We need the link between a robot's roll joint and its wrist, with drive shafts running through it. Datum: roll axis and the front joint face.

- Rear joint, 284 behind: a steel tube's 150 mm flange, spigot 104 × 4, eight M8 threads on 132, the first 22.5° off the vertical.
- Front: the wrist's gear case, 78 wide, from 39 below the axis to 124 above. Its M6 clearance holes are at (±26.5, −18) and (±32, 22), its M6 threads at (±31, 78), its 5 mm dowels at (±32.5, 50).
- Bearings flush with the front face: 20 × 32 × 7 on the axis, which places a shaft lengthwise, and 17 × 26 × 5 at 90 above. Seal 22 × 28 × 4 at 9 to 13 behind.
- A 10 mm pin, 45 above, enters 6 deep.
- Peak bending: 390 N m in front, 860 N m at the rear; torsion 390 N m.
- Spatter and dust. 400 a year. Every kilogram loads the elbow.

Weight matters most here, so the forearm is aluminium A356, sand cast on its side round one core. It is a hollow cone that widens toward the rear, as the bending moment does. Near the wrist it swells upward to reach the bearing 90 mm above the axis.

Just behind the swelling, the section is 85 mm across with an 8.5 mm wall. About 510 N m bends it there, which gives 510,000 / 35,600 = 14 MPa.

The rear flange is 150 mm across and 36 mm thick, with a turned land for the eight M8 heads. Four M6 threads in front take screws from the wrist's side. The upper pair of screws goes in from behind, through pockets beside the swelling.

The bearing on the axis is bonded, because it must hold its shaft lengthwise, and a press fit in aluminium would let go when warm.

CAD program (FreeCAD, mm):

```python
"""Forearm. The origin is the wrist centre, on the roll axis and 120 in front of the front joint face; y runs back and z up.
ROOT_JOINT and ROOT_TO are counted forward from the elbow, which lies at y = 750."""

import math
import FreeCAD as App
import Part
from FreeCAD import Vector

FOREARM_LENGTH = 750
FRONT = App.Placement(Vector(), App.Rotation(Vector(1, 0, 0), Vector(0, 0, 1), Vector(0, -1, 0)))
REAR = App.Placement(Vector(), App.Rotation(Vector(-1, 0, 0), Vector(0, 0, 1), Vector(0, 1, 0)))
STOCK = 3
LEAD_IN = 0.5
TIGHT = 0.01
BOND = 0.03
DRILL_POINT = 140
METRIC = {6: dict(pitch=1, core=5, clear=6.6), 8: dict(pitch=1.25, core=6.8, clear=9)}
B6804 = dict(bore=20, outside=32, width=7)
B6803 = dict(bore=17, outside=26, width=5)
SHAFT_SEAL = dict(bore=22, outside=28, width=4)
TRANSFER = dict(module=1.5, teeth=30, width=10)


def polar(radius, angle):
    return radius * math.cos(math.radians(angle)), radius * math.sin(math.radians(angle))


def bolt_circle(diameter, count, first=0):
    return [polar(diameter / 2, first + 360 * k / count) for k in range(count)]


def both_sides(*points):
    return [(side * x, y) for x, y in points for side in (1, -1)]


def outline(corners):
    """A closed wire through corners, each given as its place and its radius."""
    arcs = []
    for (before, _), (here, radius), (after, _) in zip(corners[-1:] + corners[:-1], corners, corners[1:] + corners[:1]):
        if not radius:
            arcs.append((here, here, here))
            continue
        into, out = (here - before).normalize(), (after - here).normalize()
        angle = into.getAngle(out)
        run = radius * math.tan(angle / 2)
        middle = here + (out - into).normalize() * (radius / math.cos(angle / 2) - radius)
        arcs.append((here - into * run, middle, here + out * run))
    edges = []
    for (start, middle, end), (following, _, _) in zip(arcs, arcs[1:] + arcs[:1]):
        if (end - start).Length > 1e-4:
            edges.append(Part.Arc(start, middle, end).toShape())
        if (following - end).Length > 1e-4:
            edges.append(Part.LineSegment(end, following).toShape())
    return Part.Wire(edges)


def spun(profile, side, at=(0, 0)):
    """An anticlockwise (radius, z) outline turned about the side's z."""
    corners = [(side.multVec(Vector(at[0] + p[0], at[1], p[1])), p[2] if len(p) > 2 else 0) for p in profile]
    centre = side.multVec(Vector(at[0], at[1], 0))
    return Part.Face(outline(corners)).revolve(centre, side.Rotation.multVec(Vector(0, 0, 1)), 360)


def bore(side, d, floor, top, at=(0, 0), seat=False):
    """A seat is finished to H7 and has a lead-in."""
    r = d / 2
    mouth = [(r, top - LEAD_IN), (r + LEAD_IN + 0.2, top + 0.2), (0, top + 0.2)] if seat else [(r, top), (0, top)]
    return spun([(0, floor), (r, floor)] + mouth, side, at)


def drilled(side, d, points, top, depth, steps=()):
    """Holes with a drill point; the steps widen them toward the top."""
    profile = [(0, top - depth - d / 2 / math.tan(math.radians(DRILL_POINT / 2))), (d / 2, top - depth)] + list(steps)
    profile += [(profile[-1][0], top + STOCK), (0, top + STOCK)]
    return [spun(profile, side, at) for at in points]


def tapped(side, size, points, top, grip):
    pitch, core = METRIC[size]["pitch"], METRIC[size]["core"]
    thread = top - round(grip + 2 * pitch, 1)
    return drilled(side, core, points, top, round(grip + 4 * pitch, 1), [(core / 2, thread), (size / 2, thread)])


def clear(side, size, points, top, depth):
    return drilled(side, METRIC[size]["clear"], points, top, depth + 1)


def countersunk(side, size, points, top, depth):
    d = METRIC[size]["clear"]
    countersink = round(2.24 * size, 1)
    return drilled(side, d, points, top, depth + 1, [(d / 2, top - (countersink - d) / 2), (countersink / 2 + 1, top + 1)])


ROOT = 150
ROOT_JOINT = FOREARM_LENGTH - 346
ROOT_TO = FOREARM_LENGTH - 382
ROOT_PILOT = 104
ROOT_HOLES = bolt_circle(132, 8, 22.5)
CASE_JOINT = 120
CASE_HALF = 39
IDLER_UP = TRANSFER["module"] * TRANSFER["teeth"]
CHEEK_UP = 2 * IDLER_UP
FOREARM_SEAL = CASE_JOINT + B6804["width"] + 2
CASE_SCREWS, CHEEK_SCREWS, CASE_DOWELS = both_sides((26.5, -18), (32, 22)), both_sides((31, 78)), both_sides((32.5, 50))
CHEEK_SCREW_SEAT = CASE_JOINT + 12


def stadium(y, half, top):
    r = half - 1.5
    return [(Vector(0, y, -half), 0), (Vector(-half, y, 1 - half), r), (Vector(-half, y, top - 1), r),
            (Vector(0, y, top), 0), (Vector(half, y, top - 1), r), (Vector(half, y, 1 - half), r)]


def cheek_screw_room(side):
    """A pocket from the side, narrowing by a draft of 2 degrees, with the far edge rounded."""
    near, far = CASE_HALF + 3, 22
    sections = []
    for x in (near, far):
        d = (near - x) * math.tan(math.radians(2))
        y0, y1, z0, z1 = CHEEK_SCREW_SEAT + d, CHEEK_SCREW_SEAT + 60 - d, 67 + d, 140 - d
        sections.append(outline([(Vector(side * x, y, z), max(4 - d, 2)) for y, z in ((y0, z0), (y1, z0), (y1, z1), (y0, z1))]))
    solid = Part.makeLoft(sections, True, True)
    return solid.makeFillet(2, [e for e in solid.Edges if abs(e.CenterOfMass.x - side * far) < 1e-3])


FOREARM_ROWS = [(CASE_JOINT - STOCK, 39, CHEEK_UP + 34), (CASE_JOINT + 12, 39, CHEEK_UP + 30), (149, 39.5, 92), (170, 41, 68), (193, 42.5, 56),
                (220, 45, 52), (255, 48, 51), (292, 51, 52), (330, 54, 55), (ROOT_TO + 4, 56.5, 57.5)]  # y, radius, top

# A cone from the bolted flange, swelling on one side toward the wrist.
forearm = Part.makeLoft([outline(stadium(*row)) for row in FOREARM_ROWS], True, False, False, 8)
for side in (1, -1):
    forearm = forearm.cut(cheek_screw_room(side))
forearm = forearm.fuse(spun([(0, ROOT_TO - 3), (50, ROOT_TO - 3), (ROOT / 2, ROOT_TO - 1), (ROOT / 2, ROOT_JOINT + STOCK), (0, ROOT_JOINT + STOCK)], REAR))

forearm_room = spun([(0, CASE_JOINT - 25), (11, CASE_JOINT - 25), (11, 135), (26, 140, 5), (32, 172), (36, 215), (46, ROOT_TO - 15),
                     (ROOT_PILOT / 2 - STOCK, ROOT_TO + 15), (ROOT_PILOT / 2 - STOCK, ROOT_JOINT + 35), (0, ROOT_JOINT + 35)], REAR)

cuts = [forearm_room]

# the joint faces
cuts.append(Part.makeBox(400, 30, 400, Vector(-200, ROOT_JOINT, -200)))
cuts.append(bore(REAR, ROOT_PILOT, ROOT_JOINT - 6, ROOT_JOINT, seat=True))
cuts.append(Part.makeBox(400, 30, 400, Vector(-200, CASE_JOINT - 30, -200)))

# the wrist's bearing and seal
cuts.append(bore(FRONT, B6804["outside"] + BOND, -CASE_JOINT - B6804["width"], -CASE_JOINT, seat=True))
cuts.append(bore(FRONT, SHAFT_SEAL["outside"], -FOREARM_SEAL - SHAFT_SEAL["width"], -CASE_JOINT - B6804["width"], seat=True))
cuts.append(bore(FRONT, SHAFT_SEAL["outside"] - 2, -137, -FOREARM_SEAL - SHAFT_SEAL["width"]))

# the cheek's bearing and the idler's pin
cuts.append(bore(FRONT, B6803["outside"] - TIGHT, -CASE_JOINT - B6803["width"], -CASE_JOINT, (0, CHEEK_UP), True))
cuts.append(bore(FRONT, 23, -CASE_JOINT - B6803["width"] - 1, -CASE_JOINT - B6803["width"], (0, CHEEK_UP)))
cuts.append(bore(FRONT, 10, -CASE_JOINT - 7, -CASE_JOINT, (0, IDLER_UP), True))

cuts += tapped(FRONT, 6, CASE_SCREWS, -CASE_JOINT, 15)
cuts += drilled(FRONT, 5, CASE_DOWELS, -CASE_JOINT, 9)

# turned, for the screws' heads
land_top = STOCK - ROOT_TO + 0.2
cuts.append(spun([(118 / 2, -ROOT_TO), (ROOT / 2 + 2, -ROOT_TO), (ROOT / 2 + 2, land_top), (118 / 2, land_top)], FRONT))

cuts += clear(REAR, 8, ROOT_HOLES, ROOT_JOINT, ROOT_JOINT - ROOT_TO)
cuts += countersunk(REAR, 6, CHEEK_SCREWS, CHEEK_SCREW_SEAT, 12)

for cut in cuts:
    forearm = forearm.cut(cut)

result = forearm.removeSplitter()
Part.show(result)
```
